A swinging wheel arm needs a lid for its greased gearcase that is also the arm's outer pivot. From the pivot (x to the axle, y up, z outward, mm), the case's joint face is at z 10.5, with radius 15 round the pivot and 22 round the axle at x 57.8; a 1 mm high lip stands 1.1 inside its edge, and bosses for 2.2 mm thread-forming screws lie at (12, ±19.6) and (82.8, 0). Two 2 mm gear pins at x 15 and 34.6 end at z 14.4, their gears at z 12; the axle's 6 mm PA6 journal ends at z 14.5. The pivot seat is 8.3 across, in a 2 mm wall whose inner face is at z 16. It carries about 17 N through 28 degrees. A 2 mm switch plunger above the pivot, at z 13.7, must stay pressed at radius 16.3 for the first 20 degrees of drop, then be released. 500,000 a year.

The pivot seat, the axle's journal and the switch plunger all rub on this cover. Acetal runs on all three without bushes, so one moulding does the whole job.

The pivot is an 8 mm stub, 3.2 mm long, of which 2 mm lies in the wall. At 17 N it sees 17 / (8 x 2) = 1.1 MPa. The journal runs in a 6.2 mm bore. The pins enter 2.1 mm blind holes, and 5 mm bosses round them stop 0.15 mm short of the gears. Outside, 0.8 mm pads thicken the floors of the pin holes and still clear the wall by 0.4 mm.

A cam on the rim keeps a radius of 16.3 mm from 75 to 110 degrees, which covers the first 20 degrees of drop from the plunger's place at 90. It then falls away and frees the switch. The edge laps over the case's lip with 0.1 mm of play, to hold the grease.

CAD program (CadQuery, mm):

```python
"""Left gear cover."""

from math import acos, cos, degrees, radians, sin
import cadquery as cq

THIN = 1.8
DRAFT = 1
CLEAR_S = 2.5
BOSS_S = 5.2
LEAD_IN = 0.4
WHEEL_STAGES = ((0.5, 12, 48), (0.7, 12, 44), (0.8, 12, 46))    # module, pinion, wheel
SHAFTS = [sum(m * (a + b) / 2 for m, a, b in WHEEL_STAGES[:k]) for k in range(4)]
ARM_L = SHAFTS[3]
CASE_R = (15, 22)
CASE_Z = 10.5
COVER_Z = 14.8
STUB_D = 8
LAYER_TOP = 12
PIN_Z = 0.4
PIN_L = 14
CASE_SCREWS = [(12, 19.6), (12, -19.6), (ARM_L + 25, 0)]
DROP_CAM_R, DROP_CAM = 16.3, (75, 110, 121)     # holds the switch pressed through 20 mm of the wheel's drop, and lets it trip at 24
AXLE = (ARM_L, 0)


def polar(r, angle, about=(0, 0)):
    return about[0] + r * cos(radians(angle)), about[1] + r * sin(radians(angle))


def level(z):
    return cq.Workplane("XY", origin=(0, 0, z))


def arm_outline(z, less=0):
    """Two circles and the tangents between them."""
    ra, rb = CASE_R[0] - less, CASE_R[1] - less
    lean = degrees(acos((ra - rb) / ARM_L))
    return (
        level(z)
        .moveTo(*polar(ra, lean))
        .threePointArc((-ra, 0), polar(ra, -lean))
        .lineTo(*polar(rb, -lean, AXLE))
        .threePointArc((ARM_L + rb, 0), polar(rb, lean, AXLE))
        .close()
    )


pins, inside, (start, end, foot) = [(x, 0) for x in SHAFTS[1:3]], COVER_Z - THIN, DROP_CAM
boss_z = LAYER_TOP + 0.15

cam = (
    level(CASE_Z)
    .moveTo(*polar(DROP_CAM_R, start))
    .threePointArc(polar(DROP_CAM_R, (start + end) / 2), polar(DROP_CAM_R, end))
    .lineTo(*polar(CASE_R[0] - 0.3, foot))
    .lineTo(0, 0)
    .close()
    .extrude(COVER_Z - CASE_Z, taper=DRAFT)
)

# Each ear runs from its screw into the arm
side_ears = (
    level(CASE_Z)
    .pushPoints([(x, y * 0.75) for x, y in CASE_SCREWS[:2]])
    .slot2D(CASE_SCREWS[0][1] / 2 + BOSS_S, BOSS_S, 90)
    .extrude(THIN)
)
end_ear = level(CASE_Z).center(ARM_L + 20, 0).slot2D(10 + BOSS_S, BOSS_S).extrude(THIN)

part = (
    arm_outline(CASE_Z)
    .extrude(COVER_Z - CASE_Z, taper=DRAFT)
    .union(cam)
    .union(side_ears)
    .union(end_ear)
    .cut(arm_outline(CASE_Z, 1).extrude(1.1))
    .cut(arm_outline(CASE_Z, 2.1).extrude(inside - CASE_Z))
)

# Bosses inside and outside, and the stub
part = (
    part
    .union(level(boss_z).pushPoints(pins).circle(5 / 2).extrude(inside - boss_z))
    .union(level(boss_z).pushPoints([AXLE]).circle(9.5 / 2).extrude(inside - boss_z))
    .union(level(COVER_Z).circle(12 / 2).extrude(0.8))
    .union(level(COVER_Z).pushPoints(pins).circle(5 / 2).extrude(0.8))
    .union(level(COVER_Z).circle(STUB_D / 2).extrude(3.2))
)

# Bores
part = (
    part
    .cut(level(inside).circle(4.4 / 2).extrude(COVER_Z + 1.6 - inside))
    .cut(level(CASE_Z).pushPoints(pins).circle(2.1 / 2).extrude(PIN_Z + PIN_L + 0.1 - CASE_Z))
    .cut(level(CASE_Z).pushPoints([AXLE]).circle(6.2 / 2).extrude(COVER_Z - CASE_Z))
    .cut(level(CASE_Z).pushPoints(CASE_SCREWS).circle(CLEAR_S / 2).extrude(COVER_Z - CASE_Z))
)

# Chamfers at the mouths of the pin and axle holes
for spot, d in [(pins[0], 2.1), (pins[1], 2.1), (AXLE, 6.2)]:
    part = part.cut(
        level(boss_z).pushPoints([spot]).circle(d / 2 + LEAD_IN).extrude(LEAD_IN + 0.1, taper=45)
    )

result = part
```
